This frame carries the left track's wheels beside the hull of a crawler. Datum: midway between the axles, at axle height, in the track's middle; x rearward, y toward the hull, z up; mm.

- Hull wall, 3 mm steel: y = 115; this frame may put no holes in it.
- Sprocket: x = 450, 280 across, 20 thick. Its shaft, 30, has an outboard bearing on four M8, 50 square, needing 1.5 of play.
- Drive screws' heads lie on the hull wall at x = 425 and 475, z = ±60.
- Idler: x = -450, 238 across, 20 thick. Its fork is clamped under the top by M10 bolts at x = -470, -350, -230, -110, y = ±45, and slides 30 forward, 44 back.
- Rollers: M10 at x = -250, 0, 250, z = -76.
- Welded inside: webs across the channel at x = -190, 100, 280, which tie its walls and top together; hangers on the inner wall, for the rollers' inner ends.
- A spanner reaches the tension screw at x = -170 to -90, z = -8. The opening's cover takes six M6: x = -204, -74, 56; z = -43, 28.
- Room: z = ±94, inside the track's guide horns; outward to y = -95.
- Load: 5.6 kN, at y = 0.
- Mud, stones; 30 yearly.

A channel, open below, gives both walls and the top from one blank, and lets mud fall out. I fold it from 4 mm S355: 205 wide, 139 high and 1006 long. The load of 5.6 kN acts 115 from the hull. The top bend, 8 in outside radius, leaves the hull's wall at z = 43, which is 131 above the lower edge, so the welds at the top bend and the lower edge carry 5.6 x 115 / 131 = 4.9 kN each way.

Both wheels stand up through the top, in gaps 50 and 64 wide. The fork's bolts run in slots 84 x 11, whose ends stop it. The front pair runs out of the nose, because at full travel those bolts' centres come within 3 mm of it.

Behind x = 380 the inner wall is cut away, so the drive screws seat on the hull itself. The bearing's M8 bolts get 11 mm holes for their 1.5 of play. The spanner's window is 90 x 82, and clinch nuts round it take the cover. Both lower corners are clipped.

CAD program (build123d, mm):

```python
"""Track frame left. A channel, open below, that is stitch-welded to the hull's side along its top bend, and seam-welded along its lower edge."""

from build123d import *

CLEAR = {3: 3.4, 4: 4.5, 5: 5.5, 6: 6.6, 8: 9, 10: 11, 12: 13.5}  # clearance holes, ISO 273 medium
CLINCH_HOLE = 8.7  # for an M6 clinch nut
END_X = 450
TRACK_Y = 315
RUN_R = 119  # idler rim and sprocket root
HULL_W = 400
FRAME_L, FRAME_T, FRAME_OUT, FRAME_TOP, FRAME_LOW = 1006, 4, 90, 51, -88
FRAME_IN = TRACK_Y - HULL_W / 2
NOSE_CLIP, TAIL_CLIP = (82, 82), (56, 40)
INNER_WALL_END = 380
IDLER_GAP, SPROCKET_GAP, GAP_END = 50, 64, 290
PLATE_X = -74
PLATE_Z = -7.5
PLATE_BOLTS = [(x, z) for x in (-130, 0, 130) for z in (-35.5, 35.5)]
WINDOW_X, WINDOW_SIZE = -131, (90, 82)  # behind the cover: a spanner swings 34 degrees on the tension screw and its lock nut
BEARING_BOLTS = [(x, z) for x in (-25, 25) for z in (-25, 25)]
BEARING_HOLE = 11  # the bearing finds the drive's axis within 1.5 before its M8 bolts are tightened
CLAMP_XS, CLAMP_Y = (-470, -350, -230, -110), 45
FORWARD, BACK = 30, 44  # the idler's travel: forward takes up 60 of the track's stretch and wear, back lets it be levered on
ROLLER_XS = (-250, 0, 250)
ROLLER_D = 86
ROLLER_Z = ROLLER_D / 2 - RUN_R
SHAFT_D = 30
SIDES = (-1, 1)


def folded(points, t, r=None):
    """Section of a folded sheet: one face runs through the points, and the metal lies to their left."""
    r = r or t
    face = [Vector(p) for p in points]
    ways = [(b - a).normalized() for a, b in zip(face, face[1:])]
    left = [Vector(-w.Y, w.X) for w in ways]
    back = [p + (a + b) * t / (1 + a.dot(b)) for p, a, b in zip(face, left[:1] + left, left + left[-1:])]
    with BuildSketch() as section:
        Polygon(*face, *reversed(back), align=None)
        for k in range(1, len(face) - 1):
            outer, inner = (face[k], back[k]) if ways[k - 1].cross(ways[k]).Z > 0 else (back[k], face[k])
            fillet(section.vertices().sort_by_distance(inner)[0], r)
            fillet(section.vertices().sort_by_distance(outer)[0], r + t)
    return section.sketch


def outline(points, radius=0):
    """A polygon; its corners are rounded by radius, or by a third number of their own."""
    area = sum(a[0] * b[1] - a[1] * b[0] for a, b in zip(points, [*points[1:], points[0]]))
    with BuildSketch() as shape:
        Polygon(*[p[:2] for p in (points if area > 0 else points[::-1])], align=None)
        for p in points:
            if r := (p[2] if len(p) > 2 else radius):
                fillet(shape.vertices().sort_by_distance((p[0], p[1], 0))[0], r)
    return shape.sketch


def circles(places, d):
    with BuildSketch() as holes:
        with Locations(*places):
            Circle(d / 2)
    return holes.sketch


end = FRAME_L / 2
side = [(-end, FRAME_TOP), (-end, FRAME_LOW + NOSE_CLIP[1], 5), (NOSE_CLIP[0] - end, FRAME_LOW, 5), (end - TAIL_CLIP[0], FRAME_LOW, 5), (end, FRAME_LOW + TAIL_CLIP[1], 5), (end, FRAME_TOP)]
with BuildPart() as frame:
    extrude(Plane.YZ * folded([(FRAME_IN, FRAME_LOW), (FRAME_IN, FRAME_TOP), (-FRAME_OUT, FRAME_TOP), (-FRAME_OUT, FRAME_LOW)], FRAME_T), amount=end, both=True)
    extrude(Plane.XZ * outline(side), amount=FRAME_IN, both=True, mode=Mode.INTERSECT)
    with Locations((INNER_WALL_END, FRAME_IN - 2 * FRAME_T - 2, 0)):  # open toward the drive
        Box(end, 20, 200, align=(Align.MIN, Align.MIN, Align.CENTER), mode=Mode.SUBTRACT)
    with BuildSketch(Plane.XY.offset(FRAME_TOP)):
        for sx, gap in ((-1, IDLER_GAP), (1, SPROCKET_GAP)):
            with Locations((sx * end, 0)):
                RectangleRounded(2 * (end - GAP_END), gap, 10)
        with Locations(*[(x + (BACK - FORWARD) / 2, s * CLAMP_Y) for x in CLAMP_XS for s in SIDES]):
            SlotCenterToCenter(FORWARD + BACK - 1, CLEAR[10])  # their ends stop the fork
        with Locations(*[(-end, s * CLAMP_Y) for s in SIDES]):
            Rectangle(2 * CLEAR[10], CLEAR[10])  # the front pair runs out of the nose
    extrude(amount=-FRAME_T, mode=Mode.SUBTRACT)
    with BuildSketch(Plane.XZ.offset(FRAME_OUT)):
        add(circles([(x, ROLLER_Z) for x in ROLLER_XS], CLEAR[10]))
        with Locations((END_X, 0)):
            Circle(SHAFT_D / 2 + 2)
            add(circles(BEARING_BOLTS, BEARING_HOLE))
        with Locations((PLATE_X, PLATE_Z)):
            add(circles(PLATE_BOLTS, CLINCH_HOLE))
        with Locations((WINDOW_X, PLATE_Z)):
            RectangleRounded(*WINDOW_SIZE, 10)
    extrude(amount=-FRAME_T, mode=Mode.SUBTRACT)

result = frame.part
```
